- Purpose: press on a slide-in battery so that it neither rattles nor slides out of a small quadcopter.
- Seat: a flat roof with a rim round it, 13.9 × 10.9 mm inside, corner radius 2.7 mm, 2.4 mm deep, open downward.
- The battery's flat top passes 3 mm below the roof, or 2.5 mm with the thickest packs. It slides along the 10.9 mm direction.
- The battery weighs 15 g with its plug and must stay in a 30 g knock, which pulls with 4.4 N. Friction is about 0.5 on this part and again on the supports under the battery.
- It must stay in its seat when the battery is out, and be fitted by hand.
- 5,000 pieces a year.

With friction of 0.5 on both faces, the grip about equals the pressing force, so the pad must press with more than 4.4 N. It also has to take up 0.5 mm of difference between packs, which calls for something soft.

Closed-cell foam that gives 50 kPa at a quarter of squeeze suits both. At 4 mm thick it is squeezed by 1 mm under the thinner pack: about 145 mm² × 0.05 MPa = 7 N. A thicker pack squeezes it further and is held harder.

The outline is 14.5 × 11.5 mm with 3 mm corners. That is 0.6 mm over the seat each way, so the rim grips the pad without glue. It is a plain block, cut from sheet on a steel-rule die.

The part in FreeCAD (millimetres):

```python
"""Cell pad."""

import FreeCAD as App
import Part
from FreeCAD import Vector

CELL_PAD, CELL_PAD_R = (14.5, 11.5, 4), 3

length, width, height = CELL_PAD
pad = Part.makeBox(length, width, height, Vector(-length / 2, -width / 2, 0))
corners = [
    e for e in pad.Edges
    if abs(e.Vertexes[0].Z - e.Vertexes[-1].Z) > height / 2
]
pad = pad.makeFillet(CELL_PAD_R, corners)

result = pad
Part.show(result)
```
